The thumb of an electric prosthetic hand needs a base that joins it to the gear sector that drives it. Take the thumb's pivot as datum, x roughly toward the wrist, y roughly toward the back of the hand, heights from the sector's far face: the sector fills 0 to 4 mm with a hub of 5 mm radius and its teeth toward +x, a coupler passes 0.2 mm below it, and a cover lies at 10.2 mm. A bush of 7 mm outside diameter sits on the pivot, and a 3 mm dowel at (5.9, -4.6) passes on the torque, up to 8 N m. An M6 stem carries the thumb's tip; its axis passes (-8.7, -9.5) at a height of 4.5 mm and points along -x, sinking 8 degrees. This base shows when the glove is off, and 600 are made a year.

An M6 thread doesn't fit in the 6 mm left above the sector, given walls and a leaning axis. So the piece has a step. Over the sector it is 6 mm thick, and beside the sector's hub a block goes down to its far face and is 10 mm thick. The step lies at y = -5.5, which clears the hub by 0.7 mm.

The stem's thread runs right through the block: the cut is 9.5 mm long, but the block gives it only 7.3 mm along the axis. The face at its mouth is square to the leaning axis, so that a nut can seat on it. The wall toward the step is about 1 mm.

The dowel takes 8 N m / 7.5 mm = 1,070 N. On 3 x 5.7 mm of bore that is 62 MPa, which 7075-T6 bears easily. Its hole leaves 0.025 mm for adhesive, so no press fit strains the 1.5 mm wall of its boss.

The outline, step and both holes are milled in one set-up. The piece is polished, since it is seen.

The part in CadQuery (millimetres):

```python
"""Thumb root."""

from math import asin, atan2, cos, degrees, dist, radians, sin
import cadquery as cq


def polar(r, angle, about=(0, 0)):
    return (about[0] + r * cos(radians(angle)), about[1] + r * sin(radians(angle)))


BOND = 0.025
LEAD_IN = 0.3
HUB = (0, 0)


def heading(a, b):
    return degrees(atan2(b[1] - a[1], b[0] - a[0]))


PIN_D = 3
SECTOR_T = 4
THUMB_BUSH_D = 7
ROOT_R, ROOT_T, ROOT_STEP, ROOT_FRONT, ROOT_BACK, ROOT_DOWEL, ROOT_BOSS_R = 5.8, 10, -5.5, -9.5, -1.5, (7.5, -22), 3
STEM_SLOPE = 16
STEM_SPLAY = 8
STEM_DROP = 9.5
STEM_SEAT = (-8.7, 4.5)
STEM_D = 6
STEM_IN = 7
END_W = 9


def belt(z, *circles):
    """The outline, at height z, of a belt laid anticlockwise round circles (x, y, r); a negative r is a hollow."""
    runs = []
    for (x, y, r), (u, v, s) in zip(circles, circles[1:] + circles[:1]):
        way = heading((x, y), (u, v)) - degrees(asin((s - r) / dist((x, y), (u, v))))
        runs.append((polar(r, way - 90, (x, y)), polar(s, way - 90, (u, v))))
    outline = cq.Workplane("XY", origin=(0, 0, z)).moveTo(*runs[0][0])
    for (_, end), (onward, _) in zip(runs, runs[1:] + runs[:1]):
        outline = outline.lineTo(*end).tangentArcPoint(onward, relative=False)
    return outline.close()


def seat(body, at, z, d):
    """A bore with its lead-in, up from height z."""
    back = cq.Workplane(cq.Plane(origin=(*at, z), xDir=(1, 0, 0), normal=(0, 0, -1)))
    return body.copyWorkplane(back).pushPoints([(0, 0)]).cskHole(d, d + 2 * LEAD_IN, 90)


ROOT_PIN = polar(ROOT_DOWEL[0], ROOT_DOWEL[1] - STEM_SLOPE)
ROOT_HOLES = (HUB, THUMB_BUSH_D), (ROOT_PIN, PIN_D + BOND)  # the dowel is bonded, and leaves no stress in its boss
STEM_MOUTH = cq.Plane(
    origin=(STEM_SEAT[0], -STEM_DROP, STEM_SEAT[1]),
    xDir=(-sin(radians(STEM_SPLAY)), 0, cos(radians(STEM_SPLAY))),
    normal=(-cos(radians(STEM_SPLAY)), 0, -sin(radians(STEM_SPLAY))),
)
ROOT_THREAD_L = STEM_IN + 2.5


def root_outline(z):
    """The stem lies along -x."""
    foot = -STEM_DROP - END_W / 2
    return belt(
        z,
        (0, 0, ROOT_R),
        (ROOT_FRONT + 2, ROOT_STEP, 2),
        (ROOT_FRONT + 1, foot + 1, 1),
        (ROOT_BACK - 3, foot + 3, 3),
        (ROOT_BACK + 3, -9.5, -3),
        (*ROOT_PIN, ROOT_BOSS_R),
    )


def root_block():
    """What stands beside the sector and takes the stem."""
    corner = cq.Workplane("XY", origin=(ROOT_BACK - 20, ROOT_STEP - 20, 0)).box(20, 20, SECTOR_T, centered=False)
    return root_outline(0).extrude(SECTOR_T).intersect(corner)


root = root_outline(SECTOR_T).extrude(ROOT_T - SECTOR_T).union(root_block())
for at, d in ROOT_HOLES:
    root = seat(root, at, SECTOR_T, d)
root = root.cut(cq.Workplane(STEM_MOUTH).rect(60, 60).extrude(20))
root = root.cut(cq.Workplane(STEM_MOUTH).circle(STEM_D / 2).extrude(-ROOT_THREAD_L))

result = root
```
